Four battery sockets pass through the side walls of an aircraft's hub, which works in rain. Each needs a seal between the socket's flange and the inside of the wall.

All sizes count from the socket's centre. The flange is 36 × 74 mm with 3 mm corners. The socket's body, 22 × 48 mm, passes through a wall opening of 22.5 × 48.5 mm. Two round bosses, 6 mm across, stand 1.4 mm proud of the flange at 31 mm above and below the centre; M3 screws pull them hard against the wall. The seal therefore works in a gap of exactly 1.4 mm.

Yearly need: 240.

The bosses fix the gap at 1.4 mm, so the screws cannot crush the seal, and its free thickness alone sets the squeeze. I choose 2 mm foam: it is pressed by 0.6 mm, or 30 per cent.

The outline follows the flange, 36 × 74 mm with 3 mm corners, to use all the width there is. The opening is 22.2 × 48.2 mm, 0.1 mm clear of the body all round. That leaves a band 6.9 mm wide along the long sides. Holes of 6.2 mm let the bosses through to the wall; if foam lay under them, the gap would no longer be set by metal. Outside each hole 2.9 mm of foam remains, so the seal is unbroken round the screws.

A laser cuts the outline and all three openings from sheet, with no tool to pay for.

The model, in FreeCAD:

```python
"""Socket gasket."""

import FreeCAD as App
import Part
from FreeCAD import Vector

HATCH_FOAM = 2
SOCKET_W = 22
SOCKET_H = 48
SOCKET_SCREW = 31
SOCKET_FLANGE = (36, 74, 8)
SOCKET_BOSS = 6


def both_sides(half):
    """An outline that is symmetric about its first axis."""
    return half + [(p[0], -p[1], *p[2:]) for p in reversed(half)]


width, height = SOCKET_FLANGE[:2]
gasket = Part.makeBox(width, height, HATCH_FOAM, Vector(-width / 2, -height / 2, 0))
corners = [e for e in gasket.Edges if abs(e.CenterOfMass.z - HATCH_FOAM / 2) < 1e-6]
gasket = gasket.makeFillet(3, corners)

window_w = SOCKET_W + 0.2
window_h = SOCKET_H + 0.2
openings = [
    Part.makeBox(window_w, window_h, HATCH_FOAM, Vector(-window_w / 2, -window_h / 2, 0))
]
for x, y in both_sides([(0, SOCKET_SCREW)]):
    openings.append(Part.makeCylinder(SOCKET_BOSS / 2 + 0.1, HATCH_FOAM, Vector(x, y, 0)))

result = gasket.cut(openings)
Part.show(result)
```
